- Job: keep rain and dust out between a drone dock's closed hood and its cabinet. It travels with the hood.
- Datum: front of the hood's rim, x toward the rear, w from the middle plane, in mm.
- Hood flange, flat: sides from w 295 to 320; across the rear from x 779 to 802. In the rear corners it widens inward, reaching w 285 at x 740.
- Cabinet seats: side rims from w 298, flat to about 304, then rounding off; corner plates w 277 to 297 between x 741 and 771; a rear ledge, flat from x 771 to 786.
- Closed, flange and seats stand 5 to 6 apart.
- Front: closed by a separate foam seal on the hood's front edge. It spans w 296 to 315 and reaches down ahead of x 1, as low as this seal's underside.
- The hood's drive can spare 300 N for this seal.
- Weather, sun, thousands of closings; IP55.
- 200 a year.

The gap varies by about a millimetre and the seats are partly rounded, so the seal must be thick and soft. It is 8 mm of soft EPDM foam, squeezed by about a third at roughly 8 kPa. Its area is 27,300 mm², so closing takes 27,300 x 0.008 = 220 N, within the 300 N allowed.

It is one U without joints, die cut from sheet and glued to the flange. The side legs run from w 298 to 310 and the rear leg from x 780 to 792, each 12 mm wide. The flange's inner edge keeps the rear leg that far back, so only about 6 mm of it meets the flat ledge, much as on the sides.

The seats step inward at the rear corners. There the legs widen to 25 mm, reaching w 285, so that the foam lies on rim and corner plate at once and leaves no path between them. The outer corners have a 10 mm radius.

CAD program (build123d, mm):

```python
"""Rim seal."""

from build123d import *

NZ = (0, 0, -1)
GUTTER_W = 298
HOOD_RIM_X = 779
RIM_SEAL = 8
RIM_CORNER = (740, 285)


def outline(points, radius=0):
    """A polygon face, its corners rounded."""
    with BuildSketch() as sketch:
        Polygon(*points, align=None)
        if radius:
            fillet(sketch.vertices(), radius)
    face = sketch.face()
    return face if face.normal_at().Z > 0 else -face


def rim_band(outer_w, inner_w, inner_x, outer_x, start, radius):
    """A U that follows the hood's rim, and widens where the seal passes from the side rims to the rear ledge."""
    with BuildSketch() as band:
        with Locations((start, 0)):
            Rectangle(outer_x - start, 2 * outer_w, align=(Align.MIN, Align.CENTER))
        fillet(band.vertices().group_by(Axis.X)[-1], radius)
        half = [(start, inner_w), (RIM_CORNER[0] - 15, inner_w), RIM_CORNER, (inner_x, RIM_CORNER[1])]
        add(outline(half + [(x, -y) for x, y in half[::-1]]), mode=Mode.SUBTRACT)
        fillet([v for v in band.vertices() if abs(v.X - inner_x) < 0.01], 3)
    return band.sketch


with BuildPart() as seal:
    extrude(rim_band(310, GUTTER_W, HOOD_RIM_X + 1, HOOD_RIM_X + 13, 1, 10), RIM_SEAL, NZ)

result = seal.part
```
